Two limit cams, a position dial and their driving wheel need a common sleeve, so that they turn as one inside a valve actuator. Quantity is 2,000 a year.

The sleeve turns on an upright stainless pivot, 5.94 mm in diameter. It stands on a ledge, which is height zero, and a clip above it starts at 33.2 mm. The pivot itself turns at 10 rpm, while the sleeve makes only 296° in a whole valve stroke.

- Wheel: PA6, bore 11 mm, from 0 to 4.5 mm. It goes on from above and must not slip.
- Cams: bores that taper between 9.94 and 10.12 mm. Their M3 set screws press on the sleeve at 7.7 and 23.6 mm. Both cams are turned on the sleeve to set them, then locked.
- Dial: the same bore and screw, at 30 mm, with its hub from 27 to 33 mm.

Loads are slight. There is no oiling after assembly.

The sleeve has to run on a steel pivot and be gripped by set screws. Brass C360 does both: it doesn't seize on stainless steel, and the screws' ends dent it slightly, so the cams stay as set. It also turns quickly from bar.

The 6 mm bore leaves 0.06 mm of play on the pivot. The length of 33 mm reaches the top of the dial's hub and leaves 0.2 mm of float under the clip.

The outside is 9.8 mm, so even the tight end of a cam's bore slides over it with 0.14 mm to spare. That leaves a wall of 1.9 mm behind the screws.

At the foot the sleeve widens to 11.1 mm for 3.5 mm of its height. This seat is knurled and pressed into the wheel's 11 mm bore, where its ridges carry the torque without a key. A cone above it, ending at 4.5 mm, leads the wheel on.

The part in build123d (millimetres):

```python
"""Cam sleeve. The wheel's seat is knurled, and drawn plain"""

from build123d import *

SPINDLE_D = 6
SLEEVE_D = 10
SLEEVE_L = 33


def spin(profile, plane=Plane.XY, mode=Mode.ADD):
    """Revolves (radius, height) corners about the plane's normal; a third number rounds that corner."""
    with BuildSketch(Plane(plane.location * Plane.XZ.location)) as section:
        Polygon(*[p[:2] for p in profile], align=None)
        for r, z, radius in (p for p in profile if len(p) == 3):
            fillet(section.vertices().sort_by_distance((r, z, 0))[0], radius)
    revolve(section.sketch, Axis(plane.origin, plane.z_dir), mode=mode)


CAM_WHEEL_HUB = 4.5
SLEEVE_OUT = [(SLEEVE_D / 2 + 0.55, 0), (SLEEVE_D / 2 + 0.55, CAM_WHEEL_HUB - 1), (SLEEVE_D / 2 - 0.1, CAM_WHEEL_HUB), (SLEEVE_D / 2 - 0.1, SLEEVE_L - 0.5), (SLEEVE_D / 2 - 0.5, SLEEVE_L)]
outside = SLEEVE_OUT
inside = [(SPINDLE_D / 2, 0), (SPINDLE_D / 2, SLEEVE_L)]

with BuildPart() as piece:
    spin(outside + (inside or [(0, outside[0][1]), (0, outside[-1][1])])[::-1])

result = piece.part
```
